Four of these carry a mower's deck, with its engine, from the cranks of the lift. Each stands on the deck's 6 mm top plate.

The pivot's axis is level and lies 122 mm above the plate. The pivot is a shoulder screw: 12 mm shoulder, then an M10 thread 16 mm long. The shoulder's end must seat on your part, and a thin nut 5 mm high locks the thread from behind. The crank runs beside your part; its middle is 7.5 mm from the seat.

In a hard landing two of the four may take the load, 1,250 N each, upwards at the crank. On a bank each may see 200 N along the pivot. Grass, dirt and water are constant. At 200 machines we use 800 a year.

Loads are modest but arrive beside the plate and 122 mm up, so I want a broad foot and little else. A flat laser-cut piece of 6 mm S235, welded upright on the deck, is enough.

The hole is tapped M10. The shoulder then pulls up against the lug's face. Lug and nut together use 11 mm of the 16 mm thread.

The crank's force acts 10.5 mm from the lug's mid-plane: 1,250 N makes 13 N·m. Across the hole 24 x 6 mm remain, which gives about 92 MPa.

At the foot, 200 N at 122 mm adds 24 N·m. The foot is 100 mm long, so 100 x 6²/6 = 600 mm³ sees some 62 MPa. From there the sides taper to a rounded top 16 mm above the pivot.

The model, in build123d:

```python
"""Deck lug. About its pin."""

from build123d import *

DECK_Z = 150
LIFT_Z = 272
LUG_T = 6


def both(half):
    """The whole outline, from its right half."""
    return [*half, *((-x, *rest) for x, *rest in reversed(half) if x)]


def rounded(points, radius):
    """A polygon with round corners; a third number in a point is its own radius."""
    with BuildSketch() as outline:
        with BuildLine():
            Polyline(*(p[:2] for p in points), close=True)
        make_face()
        for p in points:
            if r := p[2] if len(p) > 2 else radius:
                fillet(outline.vertices().sort_by_distance((p[0], p[1], 0))[0], r)
    face = outline.sketch.face()
    return face if face.normal_at().Z > 0 else -face


def plate(outline, t, holes=()):
    """A flat piece with round holes, (x, y, diameter)."""
    with BuildPart() as flat:
        with BuildSketch():
            add(outline)
            for x, y, d in holes:
                with Locations((x, y)):
                    Circle(d / 2, mode=Mode.SUBTRACT)
        extrude(amount=t)
    return flat.part


foot = DECK_Z - LIFT_Z

result = plate(rounded(both([(50, foot, 0), (50, foot + 12, 10), (12, 16, 12)]), 0), LUG_T, [(0, 0, 10)])
```
